Please design the fastener that keeps a fibre ferrule pressed against a lens block with about 5 N, through handling and 0 to 85 °C. It is put on once, from above, by pushing.

Sizes in mm; the joint between the two is x=0, the fibres' plane z=0. The ferrule's rear face is 7 wide, at x=-4, with its top at z=1.5. A fibre ribbon 3.1 wide and 0.3 thick leaves that face at z=0. The lens block's rear face is at x=6.6, its top at z=1.3. There a barb 2 wide stands out 0.4, its flat underside at z=0, with a slope above it to ride over.

A case floor limits the height to z=2.5. The push should act close to the fibres' plane, so that the joint isn't tipped open. 200,000 a year.

A strip bent into a bracket can span both parts and be its own spring. I use spring-hard 301, 0.2 mm thick and 6.4 mm wide, blanked so that the bends cross the grain. The inside bends are 0.8 mm.

The legs lean in by 10°, so only their tips touch: 0.3 mm above the fibres' plane at the ferrule and 0.6 mm below it at the lens.

The rate is EI divided by about 73 mm³ for this bracket: 193,000 x 0.0043/73 = 11 N/mm. The shape shown has its tips where they sit when fitted, 10.6 mm apart. The free gap must come out about 0.5 mm shorter to give the 5 N, and that needs a test.

A slot 3.8 mm wide in the front tip leaves room above the ribbon. The rear leg has a window of 2.2 x 0.8 mm over the barb, with a 0.5 mm web below that snaps under it. The back's top is at z = 2.3, under the floor.

The part in OpenSCAD (millimetres):

```openscad
// Ferrule clip. Spans the inner ferrule and the lens, and presses them together with 5 N; x = 0 is the lens's face, z = 0 the fibres' plane.

$fn = 96;

PLAY = 0.1;
MT_W = 6.4;
MT_L = 4;
LENS_L = 6.6;
BARB_W = 2;
BARB_H = 0.8;
CLIP_T = 0.2;
CLIP_R = 0.8;
CLIP_Z = 2.2;
CLIP_LEAN = 10;
CLIP_FRONT = [-MT_L - CLIP_T / 2, 0.3];  // its tips
CLIP_REAR = [LENS_L + CLIP_T / 2, -0.6];
CLIP_SLOT = [3.8, 0.6];
CLIP_WINDOW = [BARB_W + 2 * PLAY, BARB_H];
CLIP_WEB = 0.5;
EPS = 0.01;

// What a leaning face gains over that depth.
function lean(depth, angle) = depth * tan(angle);

function reverse(points) = [for (i = [len(points) - 1 : -1 : 0]) points[i]];

// Tip, then the bend from start to end, that far outside the clip's middle line, in x and z.
function clip_leg(tip, way, out) =
    let (
        r = CLIP_R + CLIP_T / 2,
        x = tip[0] + way * (lean(CLIP_Z - tip[1], CLIP_LEAN) - r * tan(45 + CLIP_LEAN / 2)),
        z = CLIP_Z - r,
        sweep = 90 + CLIP_LEAN,
        steps = ceil($fn * sweep / 360)
    )
    concat(
        [[tip[0] + way * out * cos(CLIP_LEAN), tip[1] - out * sin(CLIP_LEAN)]],
        [
            for (i = [0 : steps])
                let (t = -CLIP_LEAN + sweep * i / steps)
                [x + way * (r + out) * cos(t), z + (r + out) * sin(t)]
        ]
    );

module clip_profile() {
    polygon(concat(
        clip_leg(CLIP_FRONT, -1, CLIP_T / 2),
        reverse(clip_leg(CLIP_REAR, 1, CLIP_T / 2)),  // fitted, its back bows 0.25 toward the lens
        clip_leg(CLIP_REAR, 1, -CLIP_T / 2),
        reverse(clip_leg(CLIP_FRONT, -1, -CLIP_T / 2))
    ));
}

// Opening through a leg, from start to start + size[1] along it.
module leg_opening(tip, tilt, start, size) {
    translate([tip[0], 0, tip[1]])
        rotate([0, tilt, 0])
            translate([-CLIP_T, -size[0] / 2, start])
                cube([2 * CLIP_T, size[0], size[1]]);
}

module clip() {
    difference() {
        rotate([90, 0, 0])
            linear_extrude(height = MT_W, center = true)
                clip_profile();

        leg_opening(CLIP_FRONT, -CLIP_LEAN, -EPS, CLIP_SLOT + [0, EPS]);
        leg_opening(CLIP_REAR, CLIP_LEAN, CLIP_WEB, CLIP_WINDOW);
    }
}

clip();
```
